Packs of 27 of these sheets, 13.5 mm long, form the six toothed cores of a three-phase stepper rotor with 1.2° steps. Each core sits on a 25.04 mm shaft with a keyway 3.98 mm wide whose floor is 10.9 mm from the axis, with a magnet ring of 62 x 25.2 mm on one side and a spacer or end ring of at most 48 mm on the other, and turns in a 68 mm bore with 0.15 mm of air. North and south cores must stand half a tooth pitch apart on the same keyway, and each passes on 2.7 N m; that makes 972,000 sheets a year.

Six steps per tooth and 1.2° a step make 50 teeth, at 7.2°. They are 1.6 mm wide with round-bottomed grooves 1.4 mm deep.

The half pitch between north and south could take two dies. I put the key tab a quarter pitch off a tooth instead, so a core that is turned over lands half a pitch further round, and one stamping serves both. The tab is 4 mm wide and tight in its keyway. At 2.7 N m a core presses on it with about 12 MPa.

Half-sheared pegs at 28 mm radius lock the sheets together. That radius is outside the spacer but under the magnet. The pegs stand free on the spacer's side, and a core put on the wrong way up doesn't lie flat on its magnet.

Electrical steel of 0.5 mm suits a progressive die. The teeth carry stock and are ground to 67.7 mm on the shaft.

CAD program (build123d, mm):

```python
"""Rotor lamination. A core's pegs point away from its magnet and stand clear of the spacer; the wrong way up, it doesn't lie on the magnet."""

from math import cos, radians, sin
from build123d import *

SHEET_T = 0.5
BORE_D = 68
TOOTH_W, GROOVE_DEPTH = 1.6, 1.4
LOCK_D = 2.5
LOCK_H = 0.25
ROTOR_LOCK_R = 28
AIR_GAP, ROTOR_TEETH = 0.15, 50
ROTOR_D, ROTOR_PITCH = BORE_D - 2 * AIR_GAP, 360 / ROTOR_TEETH
ROTOR_BORE, TAB_W, TAB_PLAY = 25.1, 4, 0.1
TAB_WAY_FLOOR = 10.9
UP = (Align.CENTER, Align.CENTER, Align.MIN)


def polar(r, angle):
    return r * cos(radians(angle)), r * sin(radians(angle))


def turned(point, angle):
    return tuple(Vector(point).rotate(Axis.Z, angle))[:2]


def pinwheel(along, out):
    return [turned((along, out), 90 * k) for k in range(4)]


ROTOR_LOCKS = pinwheel(*polar(ROTOR_LOCK_R, 45))


def interlocks(spots):
    """Half shears: a pit in the underside of a sheet and a peg above it."""
    with Locations(*spots):
        Cylinder(LOCK_D / 2, LOCK_H, align=UP, mode=Mode.SUBTRACT)
        with Locations((0, 0, SHEET_T)):
            Cylinder(LOCK_D / 2, LOCK_H, align=UP)


def rotor_outline(stock=0):
    """The tab lies a quarter pitch off a tooth, so a core that is turned over stands half a pitch further round."""
    width = radians(ROTOR_PITCH) * ROTOR_D / 2 - TOOTH_W
    with BuildSketch() as sketch:
        Circle(ROTOR_D / 2 + stock)
        with PolarLocations(ROTOR_D / 2 - GROOVE_DEPTH + width / 2, ROTOR_TEETH, 90 + ROTOR_PITCH / 4):
            Circle(width / 2, mode=Mode.SUBTRACT)
        Circle(ROTOR_BORE / 2, mode=Mode.SUBTRACT)
        with Locations((0, TAB_WAY_FLOOR + TAB_PLAY)):
            Rectangle(TAB_W, TAB_W, align=(Align.CENTER, Align.MIN))
    return sketch.sketch


with BuildPart() as part:
    extrude(rotor_outline(), amount=SHEET_T)
    interlocks(ROTOR_LOCKS)

result = part.part
```
